Two radio aerials stand upright on the sloping top of a robot's backpack. This part carries them.

Datum: the long aerial's axis, at the height of the fixing points. x points outward, y rearward, z up.

- Aerial axes: (0, 0) and (50, 0), both vertical.
- Each aerial starts with a base 11.1 mm across and 16 mm long, which is glued into this part. The bases' undersides lie at z = 63 and z = 42. A 2.5 mm lead leaves each from below.
- The backpack's skin is a 2 mm plastic dome, supplied as a surface. The leads come out of it through a 10 mm hole at (25, −1, 1).
- Fixing points: M4 rivet nuts at (28, −31, 0) and (17, 30, 0), with heads 6.9 mm across and 0.5 mm high. The skin there slopes 41° down and outward.
- A passing hand may push the long aerial's tip, at z = 419, with 20 N.
- Indoor use, 10 a year.

The underside must follow a double-curved dome, and only 10 a year are needed. Sintered PA12 gives that surface without a mould.

The body is a hollow oblong with 4 mm walls and a 4 mm roof, open below so that the leads can spread from their hole to both aerials. Its foot is cut to the dome's surface with 0.1 mm to spare.

Two sockets, 23 mm across, rise from the roof. Each is bored 11.3 mm wide and 40 mm deep, so it guides the base and the foot of the rod above it. A 5 mm hole lets the lead through.

A 20 N push at the tip acts 356 mm above the long socket's floor and makes 7.1 N·m. The bored section has a modulus of about 1,125 mm³, so the socket sees 6 MPa. The ears pass the same push on to two screws. They are the weaker place and must be tested.

Two ears, 14 mm wide and 5 mm thick, lie along the skin at the rivet nuts. They are recessed for the nuts' heads and bear on these, with the same 0.1 mm to spare over the skin.

The model, in build123d:

```python
"""Antenna mount, in the robot's coordinates: the brief's datum lies at (207, 420, 1830), and the axes point the same ways."""

import functools
import math
from build123d import *

CHEST_Y = 100
SHOULDER_Z = 1525
CLEAR = {2: 2.4, 2.5: 2.9, 3: 3.4, 4: 4.5, 5: 5.5, 6: 6.6, 8: 8.5}
LOBE_X = 91
LOBE_Y = 394
LOBE_EDGE = 6
LOBE = ((988, 16), (1050, 59), (1150, 113), (1300, 168), (1450, 198), (1660, 209), (1760, 190), (1830, 144), (1868, 84), (1885, 0))  # heights and radii
LOBE_BEVEL = (160, 24)  # the flat ends this far from the middle, in a bevel of this angle
LOBE_SCOOP = ((70, 155), (191, 205, 60), (191, 330))  # radii about the shoulder's pitch axis, and x: room for the cover of the robot's shoulder as the arm is raised
RIVET_NUT_HEAD = (6.9, 0.5)
ANTENNAS, ANTENNA_Y = ((207, 1933, 2249), (257, 1912, 2094)), 420  # x, top of the socket, tip
MOUNT_TOP = 1875
SOCKET_D = 23
SOCKET_DEPTH = 40
ROD_D = 11.112
TOP = Plane.XY
FRONT = Plane.XZ
CUT, KEEP = Mode.SUBTRACT, Mode.INTERSECT
CENTRE = ((0, 0),)


def polar(r, angle, x=0, y=0):
    return x + r * math.cos(math.radians(angle)), y + r * math.sin(math.radians(angle))


def outline(*corners):
    """A polygon; a corner (x, y, r) is rounded to r."""
    points, turns = [Vector(c[0], c[1]) for c in corners], []
    for k, (p, corner) in enumerate(zip(points, corners)):
        r = corner[2] if len(corner) > 2 else 0
        a, b = (points[k - 1] - p).normalized(), (points[(k + 1) % len(points)] - p).normalized()
        half = math.radians(a.get_angle(b)) / 2
        turns.append((p + a * (r / math.tan(half)), p + (a + b).normalized() * (r / math.sin(half) - r), p + b * (r / math.tan(half))) if r else (p, None, p))
    edges = []
    for (start, middle, end), following in zip(turns, turns[1:] + turns[:1]):
        edges += [Edge.make_three_point_arc(start, middle, end)] if middle is not None else []
        edges += [Edge.make_line(end, following[0])] if (end - following[0]).length > 1e-6 else []
    return Face(Wire(edges))


def hull(*circles):
    """The outline that a band takes round circles (x, y, r), listed anticlockwise."""
    ways = [math.degrees(math.atan2(b[1] - a[1], b[0] - a[0]) - math.acos((a[2] - b[2]) / math.dist(a[:2], b[:2]))) for a, b in zip(circles, circles[1:] + circles[:1])]
    edges = []
    for k, ((x, y, r), (x1, y1, r1)) in enumerate(zip(circles, circles[1:] + circles[:1])):
        start, sweep = ways[k - 1], (ways[k] - ways[k - 1]) % 360
        edges += [Edge.make_three_point_arc(*(polar(r, start + sweep * f, x, y) for f in (0, 0.5, 1)))] if r else []
        edges.append(Edge.make_line(polar(r, ways[k], x, y), polar(r1, ways[k], x1, y1)))
    return Face(Wire(edges))


def level(plane, at):
    """The sketch plane moved to that x, y or z."""
    return plane.offset(-at if plane is FRONT else at)


def prism(plane, sketch, start, end, mode=Mode.ADD):
    way = level(plane, end).origin - level(plane, start).origin
    extrude(level(plane, start) * sketch, way.length, way.normalized(), mode=mode)


def turned(profile, plane=TOP, points=CENTRE, mode=Mode.ADD):
    """A profile of (radius, level) corners, revolved about the plane's normal at each point."""
    sign = -1 if plane is FRONT else 1
    solid = Solid.revolve(Plane.XZ * outline(*dict.fromkeys((c[0], sign * c[1], *c[2:]) for c in profile)), 360, Axis.Z)
    add([solid.moved(plane.location * Pos(u, v)) for u, v in points], mode=mode)


def boss(plane, points, d, start, end, mode=Mode.ADD):
    turned([(0, start), (d / 2, start), (d / 2, end), (0, end)], plane, points, mode)


def holes(plane, points, d, start, end):
    boss(plane, points, d, start, end, CUT)


def inset(points, wall):
    """A run of (radius, height) points that rises, moved into the solid by wall."""
    moved = []
    for k, (r, z) in enumerate(points):
        a, b = points[max(k - 1, 0)], points[min(k + 1, len(points) - 1)]
        run = math.dist(a, b)
        moved.append((r - wall * (b[1] - a[1]) / run, z + wall * (b[0] - a[0]) / run))
    return moved


def shrunk(corners, wall):
    """An anticlockwise polygon with each side moved in by wall."""
    moved = []
    for k, corner in enumerate(corners):
        p = Vector(corner[:2])
        a, b = (p - Vector(corners[k - 1][:2])).normalized(), (Vector(corners[(k + 1) % len(corners)][:2]) - p).normalized()
        q = p + Vector(-a.Y - b.Y, a.X + b.X) * (wall / (1 + a.dot(b)))
        moved.append((q.X, q.Y, *(max(r - wall, 1) for r in corner[2:])))
    return moved


@functools.cache
def lobe_body(side, wall=0):
    """Half a teardrop about z, on the +x side of its flat."""
    outer = Edge.make_spline([(r, z) for z, r in LOBE], [polar(1, 54), (-1, 0)])
    points = [(p.X, p.Y) for p in (outer @ (k / 40) for k in range(41))]
    points = [*inset(points, wall)[:-1], (0, LOBE[-1][0] - wall)]
    floor, reach = LOBE[0][0] - 2 + wall, 260
    corners = [points[-1], (0, floor), (points[0][0] - 3, floor), points[0]]
    profile = Face(Wire([Edge.make_spline(points), *(Edge.make_line(a, b) for a, b in zip(corners, corners[1:]))]))
    flat, angle = LOBE_BEVEL
    rise = (reach - flat) * math.tan(math.radians(angle))
    with BuildPart() as body:
        add(Solid.revolve(Plane.XZ * profile, 360, Axis.Z).moved(Rot(0, 0, 180)))
        prism(TOP, outline(*shrunk(((0, flat), (0, -flat), (rise, -reach), (reach, -reach), (reach, reach), (rise, reach)), wall)), 900, 2000, KEEP)
        scoop = [(r, x - LOBE_X, *rounding) for r, x, *rounding in LOBE_SCOOP]
        turned(shrunk([(10, scoop[0][1]), *scoop, (10, scoop[-1][1])], -wall), Plane((0, side * (CHEST_Y - LOBE_Y), SHOULDER_Z), (0, -side, 0), (1, 0, 0)), mode=CUT)
        fillet(body.edges().filter_by(GeomType.BSPLINE), LOBE_EDGE - wall)
    return body.part


MOUNT_EAR, MOUNT_NUTS = (14, 5, 18), [Rot(0, 0, turn) * Pos(144, 0, 1830) * Rot(0, 41, 0) for turn in (-2, 23)]  # the ears' width, thickness and reach, and their rivet nuts

lobe, (wide, thick, reach) = lobe_body(1).moved(Pos(LOBE_X, LOBE_Y, 0.1)), MOUNT_EAR
ears = [Plane(Pos(LOBE_X, LOBE_Y, 0) * place) for place in MOUNT_NUTS]
with BuildPart() as mount:
    prism(TOP, hull(*((x, ANTENNA_Y, 19) for x, _, _ in ANTENNAS)), 1740, MOUNT_TOP)
    for ear, way in zip(ears, (1, -1)):
        prism(ear, hull((0, 0, wide / 2), (0, way * reach, wide / 2)), -3, thick)
    prism(TOP, hull(*((x, ANTENNA_Y, 15) for x, _, _ in ANTENNAS)), 1740, MOUNT_TOP - 4, CUT)
    add(lobe, mode=CUT)
    for ear in ears:
        holes(ear, CENTRE, RIVET_NUT_HEAD[0] + 0.6, -3, RIVET_NUT_HEAD[1])
        holes(ear, CENTRE, CLEAR[4], 0, thick)
    for x, top, _ in ANTENNAS:
        boss(TOP, [(x, ANTENNA_Y)], SOCKET_D, MOUNT_TOP, top)
        holes(TOP, [(x, ANTENNA_Y)], ROD_D + 0.2, top - SOCKET_DEPTH, top)
        holes(TOP, [(x, ANTENNA_Y)], 5, 1740, top)

result = mount.part
```
